When a robot finger closes, this link pushes the middle joint round, between a 2 mm pin in the finger's base and another in the middle segment, 44.3 mm apart, each in a slot 2.7 mm wide. At full grip it is compressed with about 320 N, and briefly with 460 N. In the same plane lies a round hub of 3.4 mm radius; with the finger fully open its centre is 5.1 mm along the line from the base pin to the other and 4.9 mm to the back of it, and it moves further off as the finger bends; 1,200 links are needed a year.

The link is a flat strut with two bearing eyes, so it is cut by laser from 420 sheet that is bought tempered, and its eyes are reamed to 2.03 mm. It is 2.5 mm thick, which leaves 0.1 mm on each side in the slots.

The shank is 3.2 mm wide. Straight, it would touch the hub: 4.9 - 1.6 - 3.4 = -0.1 mm. So it bows 1.6 mm away from the hub at a quarter of its length, which opens a gap of about 0.6 mm.

The bow adds bending. At 320 N the stress is 320 / 8 + 320 × 1.5 / 4.3 = about 150 MPa, and at 460 N about 220 MPa, well within tempered 420. Buckling starts above 4,000 N. The eyes are 4.2 mm across, which leaves 1.1 mm round each pin.

The model, in build123d:

```python
"""First link."""

import math
from build123d import *

RUN = 0.03
LEAD_IN = 0.3
PIN = 2
PROXIMAL_L = 45
BASE_PIN = (-6, -3.8)
MIDDLE_PIN = (3.3, -5.5)
LINK_T = 2.5
LINK_EYE = 2.1
LINK_HALF = 1.6
CUT = Mode.SUBTRACT
X = Vector(1, 0, 0)
Z = Vector(0, 0, 1)


def plus(a, b):
    return a[0] + b[0], a[1] + b[1]


FIRST_LINK_L = math.dist(BASE_PIN, plus((0, PROXIMAL_L), MIDDLE_PIN))


def outline(corners):
    """A face through corners (u, v), rounded where a radius follows."""
    marks = []
    for before, here, after in zip(corners[-1:] + corners[:-1], corners, corners[1:] + corners[:1]):
        p = Vector(*here[:2])
        if len(here) == 2:
            marks.append((p,))
            continue
        a, b = (Vector(*before[:2]) - p).normalized(), (Vector(*after[:2]) - p).normalized()
        half, r = math.acos(a.dot(b)) / 2, here[2]
        marks.append((p + a * (r / math.tan(half)), p + (a + b).normalized() * (r / math.sin(half) - r), p + b * (r / math.tan(half))))
    return closed(marks)


def closed(marks):
    edges = []
    for here, after in zip(marks, marks[1:] + marks[:1]):
        if len(here) == 3:
            edges.append(Edge.make_three_point_arc(*here))
        if (after[0] - here[-1]).length > 1e-6:
            edges.append(Edge.make_line(here[-1], after[0]))
    return Face(Wire(edges))


def disc(u, v, d):
    return Face(Wire.make_circle(d / 2, Plane((u, v, 0))))


def along_x(face, x0, x1, mode=Mode.ADD):
    extrude(Plane.YZ.offset(x0) * face, x1 - x0, dir=X, mode=mode)


def spin(profile, at=(0, 0, 0), way=Z, mode=Mode.ADD):
    """Revolves corners (radius, distance along way) about the line through at."""
    revolve(Plane(at, z_dir=way) * (Plane.XZ * outline(profile)), Axis(at, way), mode=mode)


def cross_hole(point, d, x0=-15, x1=15, mouths=()):
    """A hole along x, with a lead-in at each x of mouths."""
    along_x(disc(*point, d), x0, x1, CUT)
    for x in mouths:
        lead_in((x, *point), X * -math.copysign(1, x), d)


def lead_in(at, way, d):
    """Chamfers a hole's mouth, which may lie on a slope."""
    spin([(0, -LEAD_IN), (d / 2 + 2 * LEAD_IN, -LEAD_IN), (d / 2, LEAD_IN), (0, LEAD_IN)], at, way, CUT)


length = FIRST_LINK_L
thickness = LINK_T
bow = 1.6
pin = PIN

with BuildPart() as part:
    along_x(outline([(LINK_HALF, 0), (LINK_HALF - bow, length / 4, 20), (LINK_HALF, length), (-LINK_HALF, length), (-LINK_HALF - bow, length / 4, 20), (-LINK_HALF, 0)]),
            -thickness / 2, thickness / 2)
    for z in (0, length):
        along_x(disc(0, z, 2 * LINK_EYE + pin - PIN), -thickness / 2, thickness / 2)
        cross_hole((0, z), pin + RUN, mouths=[thickness / 2])

result = part.part
```
